Two ball bearings, 20 x 25 x 4, carry a sleeve that turns at up to 600 rpm on a seat of 19.99 mm. This part holds their inner rings 6.5 mm apart; the rings' shoulders are 21.5 across. Another spacer, 23.4 in the bore, parts the outer rings by the same length, and the matched pair then has 30 N of preload. A silver-graphite brush, 1.5 mm across and sprung with 0.4 N, presses on this part from outside to earth the sleeve. The yearly need is 300.

Preload depends on this length matching the outer spacer's, so the match matters more than the 6.5 mm itself, with both ends square. Turned to ±0.02 mm each, the two spacers could differ by 0.04 mm, enough to lose the 30 N or to multiply it. After turning, the ends of both are therefore ground in one setting, to the same length within 0.002 mm and parallel within 0.002 mm, and the two stay together as a pair. I turn it from 303 stainless, which stays bright under the brush, and leave it uncoated because a coating could break the earth path.

The bore is 20.05, so it slides over the 19.99 seat and the bearings, not the spacer, set the alignment. Outside it is 21.6, which covers the inner rings' shoulders and stays 0.9 mm clear of the outer spacer. The wall of about 0.8 mm has 51 mm² of section; even 1,000 N from the lock nut that clamps it is 20 MPa. At 600 rpm the brush sees a plain round track at 0.7 m/s, with no hole or edge in its way.

The model, in CadQuery:

```python
"""Inner spacer. The earth brush runs on it."""

import cadquery as cq

BEARING_BORE = 20
BEARING_W = 4
BEARINGS_AT = (14, 24.5)
BEARING_SPACER_AT = BEARINGS_AT[0] + BEARING_W
BEARING_SPACER_L = BEARINGS_AT[1] - BEARING_SPACER_AT
INNER_SPACER = (21.6, BEARING_BORE + 0.05)


def make_ring(d, bore, length):
    """A plain ring or length of tube."""
    return cq.Workplane("XY").circle(d / 2).circle(bore / 2).extrude(length)


result = make_ring(*INNER_SPACER, BEARING_SPACER_L)
```
